A robot vacuum's dock needs walls and a roof for its parking bay; x runs across from the centre, y back from the cabinet's front, z up from the floor, in mm. The parked robot is 350 wide and reaches y 211 and z 136, mains units start at y 226, above a kerb on the deck with its top at z 34, and the deck at z 25 has fixings at x ±200.3, y 60 and 190. On top stand a tank well with 80 N of water and some 40 N of its own weight, tanks and fittings (underside z 298.5, fixings x ±178, y 46 and 178), a bag chamber (z 164, fixings x −185, 73, 185, y 22), pumps at x 82, 114, 146 (fixings y 146 and 184) and a board (fixings x −32 and 52, y 166 and 214), while the damp back wall passes 10 mm spouts at x 14, z 97.9 and x −42, z 69.7, a 12 mm beacon at x 0, z 126, leads, and dryer air near x −120; a pull-off panel hangs before the roof's front edge, from z 150 up; 200,000 a year.

The part must keep a wet bay apart from mains units and also carry the tanks, so one moulding does both. I choose flame-retardant ABS.

- **Shell:** 3.5 mm walls and a 3 mm roof, from y = 3.5 to 225. The inside is 386 mm wide at the deck, which leaves 18 mm each side of the robot. The rear corners have a 40 mm outside radius.
- **Columns:** four hollow columns rise from the roof to the well. They are 22 mm across at the root with 2.5 mm walls, and each takes about 30 N, of which 20 N is water. They are cored from below, so they do not sink.
- **Roof:** bosses for pumps, board and chamber are moulded on. The front edge is plain. The bag chamber's face stands at y 10, so a notch for pulling off the panel could be only 6.3 mm deep and would take little more than a fingernail. I ask the panel's designer to bring its lower edge down 10 mm instead, to z 140. Fingers then hook 10 mm behind it from the bay, and the robot, whose top reaches z 136, still passes below. The panel must have this change before the hood is made: at z 150 it ends level with the roof's underside, and without a notch fingers find no hold on it at all.
- **Back wall:** round holes for spouts and beacon, seven 4 mm slots for drying air and one slot for leads. A side core forms them all.
- **Feet:** 3 mm thick, outside the walls, so the screws stay out of the bay.

The part in CadQuery (millimetres):

```python
"""Bay hood."""

import math
import cadquery as cq

DRAFT, DEEP = 1.0, 0.6  # degrees: usual, and on deep walls and holes
SMALL, MEDIUM, LARGE = 2.2, 2.9, 3.5  # thread-forming screws
PILOT = {SMALL: 1.75, MEDIUM: 2.3, LARGE: 2.8}
CLEAR = {SMALL: 2.6, MEDIUM: 3.4, LARGE: 4.1}
BOSS = {SMALL: 4.8, MEDIUM: 6.2, LARGE: 7.4}
GLUED = 0.08
DOCK_WALL = 3.5
BAY_TOP = 150
TILT = 6
PARK_Y, PARK_Z = 40, 21  # the wheels touch the ramp here
DECK_Z = 25
BASE_HALF = 204.6
HOOD_BACK, ROOF_Z = 225, 153
WELL_FLOOR = 302
HOOD_SCREWS = [(s * 200.3, y) for s in (-1, 1) for y in (60, 190)]
COLUMNS = [(s * 178, y) for s in (-1, 1) for y in (46, 178)]
CHAMBER_SCREWS = [(x, 22) for x in (-185, 73, 185)]
DOCK_PUMPS = [(x, 165) for x in (82, 114, 146)]
HOOD_WAY = ((26, 41), (52, 41))
DOCK_BOARD = (10, 190)
DRYER = (-120, 250)
REFILL = (14, 60, 169.8)
DRAIN = (-42, 31.8, 168.3)


def lean(depth, draft=DEEP):
    return depth * math.tan(math.radians(draft))


ROBOT = cq.Location((0, PARK_Y, PARK_Z), (1, 0, 0), TILT)
PORT_SEAT = 7
SPOUTS = [(ROBOT * cq.Location((x, y - PORT_SEAT + 2, z))).toTuple()[0] for x, z, y in (REFILL, DRAIN)]
DOCK_BOARD_SCREWS = [(DOCK_BOARD[0] + u * 42, DOCK_BOARD[1] + v * 24) for u in (-1, 1) for v in (-1, 1)]
HOOD_PLUGS = [((tip[0], tip[2]), 10) for tip in SPOUTS] + [((0, 126), 12)]  # refill spout, drain spout, beacon
PUMP_SCREWS = [(x, y + v * 19) for x, y in DOCK_PUMPS for v in (-1, 1)]


def cones(centres, d, start, end):
    """Round pegs of diameter d at start, which draw in toward end."""
    run = end - start
    cone = cq.Solid.makeCone(
        d / 2,
        d / 2 - lean(abs(run)),
        abs(run),
        cq.Vector(0, 0, start),
        cq.Vector(0, 0, math.copysign(1, run)),
    )
    return cq.Workplane("XY").pushPoints(centres).eachpoint(lambda loc: cone.moved(loc))


def bosses(body, centres, screw, root, top, deep):
    """Screw bosses with pilot holes."""
    body = body.union(cones(centres, BOSS[screw] + 2 * lean(top - root), root, top))
    return body.cut(cones(centres, PILOT[screw], top, top - deep))


def hood_block(w, front, top):
    x, back, r = 196.6 - w, HOOD_BACK - w, 40 - w
    return (
        cq.Workplane("XY", origin=(0, 0, DECK_Z))
        .moveTo(-x, front)
        .lineTo(x, front)
        .lineTo(x, back - r)
        .tangentArcPoint((x - r, back), relative=False)
        .lineTo(-x + r, back)
        .tangentArcPoint((-x, back - r), relative=False)
        .close()
        .extrude(top - DECK_Z, taper=DEEP)
    )


def hood_windows():
    windows = cq.Workplane("XZ", origin=(0, HOOD_BACK + 1, 0))
    for at, d in HOOD_PLUGS:
        windows = windows.pushPoints([at]).circle((d + GLUED) / 2)
    windows = windows.pushPoints([(x, 56) for x in range(DRYER[0] - 24, DRYER[0] + 25, 8)]).slot2D(24 + 4, 4, 90)
    # leads pass here, above the kerb
    (x0, z), (x1, _) = HOOD_WAY
    windows = windows.pushPoints([((x0 + x1) / 2, z)]).slot2D(x1 - x0 + 7, 7)
    return windows.extrude(7)


body = hood_block(0, -10, ROOF_Z).cut(hood_block(DOCK_WALL, -15, BAY_TOP))
# a plain front edge: fingers pull the panel by its lower edge, from the bay, once that edge is down at z 140
body = body.cut(cq.Workplane("XY").box(400, 33.5, 200, centered=(True, False, False)).translate((0, -30, 0)))

# Feet, columns and bosses
feet = (
    cq.Workplane("XY", origin=(0, 0, DECK_Z))
    .pushPoints([(math.copysign((195 + BASE_HALF) / 2, x), y) for x, y in HOOD_SCREWS])
    .rect(BASE_HALF - 195, 14)
    .extrude(3, taper=DRAFT)
)
body = body.union(feet)
body = body.cut(cones(HOOD_SCREWS, CLEAR[LARGE], DECK_Z + 3, DECK_Z))
body = body.union(cones(COLUMNS, 22, ROOF_Z, WELL_FLOOR - DOCK_WALL))
body = body.cut(cones(COLUMNS, 17, BAY_TOP, WELL_FLOOR - DOCK_WALL - 2.8))
body = body.union(cones(COLUMNS, 7.4, WELL_FLOOR - DOCK_WALL - 2, WELL_FLOOR - DOCK_WALL - 12))
body = body.cut(cones(COLUMNS, PILOT[LARGE], WELL_FLOOR - DOCK_WALL, WELL_FLOOR - DOCK_WALL - 12))
body = bosses(body, CHAMBER_SCREWS, LARGE, ROOF_Z, ROOF_Z + 11, 12)
body = bosses(body, PUMP_SCREWS, MEDIUM, ROOF_Z, ROOF_Z + 8, 9)
body = bosses(body, DOCK_BOARD_SCREWS, SMALL, ROOF_Z, ROOF_Z + 6, 7)

result = body.cut(hood_windows())
```
